A swivel drive has two air cylinders side by side, 86 mm apart. This part closes one end of each and is taken off for service. Depths are from the housing's end face.

- Housing: a 65 mm mouth, 2.9 deep, then an M64 × 1.5 thread down to 11.
- An O-ring, 61.5 × 2, seals in that mouth.
- The cylinder's liner ends at 9.0 and must not be squeezed.
- The piston comes to within 9.05 at full adjustment.
- Pressure: 8 bar, on and off at each swing.
- Chips and coolant fall on the outside.
- Two in each drive, so 600 a year.

Air at 8 bar on the 65 mm mouth pushes with 2,650 N. That is light work for a 64 mm thread, so 6061-T6 will do, turned from bar in two chuckings and anodised black.

The threaded spigot is 8.9 long. It stops 0.1 mm short of the liner, so the 78 mm rim seats on the housing. Tightened to 35 N m, the cap holds about 35 / (0.18 × 0.064) = 3,000 N, somewhat more than the air. Neighbouring rims stay 8 mm apart.

Behind the rim, a 61.6 mm neck gives the O-ring 1.7 mm of room, 15 % of squeeze.

The cap is undone by an 8 mm hexagon socket, 12 deep. The dome gives that depth in the middle, 16 high, while the rim is only 3. Between the socket's pilot hole and the 50 mm hollow inside, the model leaves 4.5 mm solid. It draws the hole with a flat floor; a 118° drill point goes 2.4 mm deeper, so 2.1 mm stays under its tip. That is plenty for 8 bar across an 8 mm hole.

The model, in FreeCAD:

```python
"""Domed cap."""

import math
import FreeCAD as App
import Part
from FreeCAD import Vector

CAP_THREAD_D = 64
MOUTH_DEPTH = 2.9
CAP_D, CAP_RIM, CAP_H, CAP_EDGE, CAP_KEY = 78, 3, 16, 1.5, 8
CAP_SPIGOT = 8.9
CAP_NECK_D = 61.6
CAP_HOLLOW = (50, -2)
CAP_KEY_DEPTH = 12
CAP_KEY_PILOT = 13.5


def hexagon(across_flats, z):
    radius = across_flats / 2 / math.cos(math.radians(30))
    corners = [Vector(radius * math.cos(math.radians(60 * i)), radius * math.sin(math.radians(60 * i)), z)
               for i in range(6)]
    return Part.Face(Part.makePolygon(corners + corners[:1]))


CAP_NECK_L = MOUTH_DEPTH
SPIGOT_PROFILE = [(CAP_THREAD_D - 2, -CAP_SPIGOT), (CAP_THREAD_D, 1 - CAP_SPIGOT), (CAP_THREAD_D, -CAP_NECK_L), (CAP_NECK_D, -CAP_NECK_L), (CAP_NECK_D, 0)]
DOME_R = ((CAP_D / 2) ** 2 + (CAP_H - CAP_RIM) ** 2) / (2 * (CAP_H - CAP_RIM))


def dome_point(r):
    """The point of the dome's section at radius r."""
    return Vector(r, 0, CAP_H - DOME_R + math.sqrt(DOME_R ** 2 - r ** 2))


# Rounded edge between the rim and the dome
edge_x = CAP_D / 2 - CAP_EDGE
edge_rise = math.sqrt((DOME_R - CAP_EDGE) ** 2 - edge_x ** 2)
edge_centre = Vector(edge_x, 0, CAP_H - DOME_R + edge_rise)
edge_angle = math.atan2(edge_rise, edge_x)
edge_start, edge_mid, edge_end = [
    edge_centre + Vector(CAP_EDGE * math.cos(a), 0, CAP_EDGE * math.sin(a))
    for a in (0, edge_angle / 2, edge_angle)
]

# Half section of the cap, with the hollow below and the key's pilot hole above
key_top = dome_point(CAP_KEY / 2)
pilot_z = CAP_H - CAP_KEY_PILOT
profile = [(CAP_KEY, pilot_z), (0, pilot_z), (0, CAP_HOLLOW[1]), CAP_HOLLOW, (CAP_HOLLOW[0], -CAP_SPIGOT),
           *SPIGOT_PROFILE, (CAP_D, 0)]
outline = Part.makePolygon([key_top] + [Vector(d / 2, 0, z) for d, z in profile] + [edge_start])
edge_arc = Part.Arc(edge_start, edge_mid, edge_end).toShape()
dome_arc = Part.Arc(edge_end, dome_point((edge_end.x + key_top.x) / 2), key_top).toShape()
section = Part.Face(Part.Wire(outline.Edges + [edge_arc, dome_arc]))
cap = section.revolve(Vector(0, 0, 0), Vector(0, 0, 1), 360)

# Hexagon socket for the key
cap = cap.cut(hexagon(CAP_KEY, CAP_H).extrude(Vector(0, 0, -CAP_KEY_DEPTH))).removeSplitter()

result = cap
Part.show(result)
```
